The operator's hand control for a lifting machine needs its front half. It closes a case of 120 × 122 mm with 8 mm corner radii, which has screw bosses at ±52, ±53 mm from the centre for 3.5 × 19 mm tapping screws. At least 8 mm of each screw must reach into the case. Between the halves lies a foam gasket 3 mm thick, to be pressed to 2 mm and no further.

Seen from the front, right and up positive, it carries a selector with a 30 mm neck at 27, −4; a guarded button, 12 mm, at −22, −34; a second 12 mm button at 27, −40; and a terminal strip behind, on M3 screws at −42, −8 and −2, −8.

It hangs outdoors in rain and is handled with gloves. We build 30 a year and won't pay for a mould.

With no mould allowed and thirty a year, the lid is printed in PA12 powder and painted. Printing also gives the seal details at no extra cost.

It is a cup 15 mm deep with a 3 mm panel and 3 mm walls. The last 6 mm of the wall thickens to 6 mm, to make room for the gasket. The bed is 2 mm deep inside a 1.5 mm outer lip. When the lip meets the case, the 3 mm foam is squeezed by a third, and the lip keeps direct rain off it. Round stops of 7 mm diameter at the screws stand as high as the lip, so a hard-driven screw cannot crush the gasket or bow the corner.

Screw heads sink into 7.5 mm pockets, 5 mm deep, which leaves 9 mm of screw for the case. The selector and button holes are 0.5 mm over their necks. The outer front edge is rounded to 2.5 mm for the hand.

The part in CadQuery (millimetres):

```python
"""Pendant lid, drawn with its front face down at z = 0. Seen from the front, x runs to the left, so the holes' x is negated."""

import cadquery as cq

PENDANT = (120, 122)
PENDANT_LID = 15
PENDANT_WALL = 3
PENDANT_CORNER = 8
PENDANT_SCREWS = (104, 106)
SELECTOR_AT = (27, -4)
ENABLE_AT = (-22, -34)
CHECK_AT = (27, -40)
PENDANT_RIM = 6
PENDANT_LIP = 1.5
PENDANT_STOP_D = 7
PENDANT_GASKET_SEATED = 2
STRIP_AT = (-22, -8)
STRIP_SCREWS = (-20, 20)


def pendant_room(wall, top):
    """The space inside the walls, from the floor up to top, less the corner bosses."""
    floor = cq.Workplane("XY", origin=(0, 0, PENDANT_WALL))
    height = top - PENDANT_WALL
    bosses = floor.rarray(*PENDANT_SCREWS, 2, 2).rect(14, 14).extrude(height).edges("|Z").fillet(4)
    return floor.rect(PENDANT[0] - 2 * wall, PENDANT[1] - 2 * wall).extrude(height).cut(bosses)


def pendant_seat():
    """The gasket's bed, inside the lid's lip and round the screws' stops."""
    bed = cq.Workplane("XY", origin=(0, 0, PENDANT_LID - PENDANT_GASKET_SEATED))
    stops = bed.rarray(*PENDANT_SCREWS, 2, 2).circle(PENDANT_STOP_D / 2).extrude(PENDANT_GASKET_SEATED)
    return (
        bed.rect(PENDANT[0] - 2 * PENDANT_LIP, PENDANT[1] - 2 * PENDANT_LIP)
        .extrude(PENDANT_GASKET_SEATED)
        .edges("|Z")
        .fillet(PENDANT_CORNER - PENDANT_LIP)
        .cut(stops)
    )


def pendant_shell(depth):
    """A shallow cup with a boss in each corner, its wall thickened at the rim."""
    return (
        cq.Workplane("XY")
        .rect(*PENDANT)
        .extrude(depth)
        .edges("|Z")
        .fillet(PENDANT_CORNER)
        .faces("<Z")
        .edges()
        .fillet(2.5)
        .cut(pendant_room(PENDANT_WALL, depth - PENDANT_RIM))
        .cut(pendant_room(PENDANT_RIM, depth))
    )


part = (
    pendant_shell(PENDANT_LID)
    .cut(pendant_seat())
    .faces("<Z")
    .workplane(origin=(0, 0, 0))
    .rarray(*PENDANT_SCREWS, 2, 2)
    .cboreHole(4, 7.5, 5)
)
for (x, y), d in (
    (SELECTOR_AT, 30.5),
    (ENABLE_AT, 12.5),
    (CHECK_AT, 12.5),
    *[((STRIP_AT[0] + x, STRIP_AT[1]), 3.4) for x in STRIP_SCREWS],
):
    part = part.cut(cq.Workplane("XY").center(-x, y).circle(d / 2).extrude(PENDANT_WALL))

result = part
```
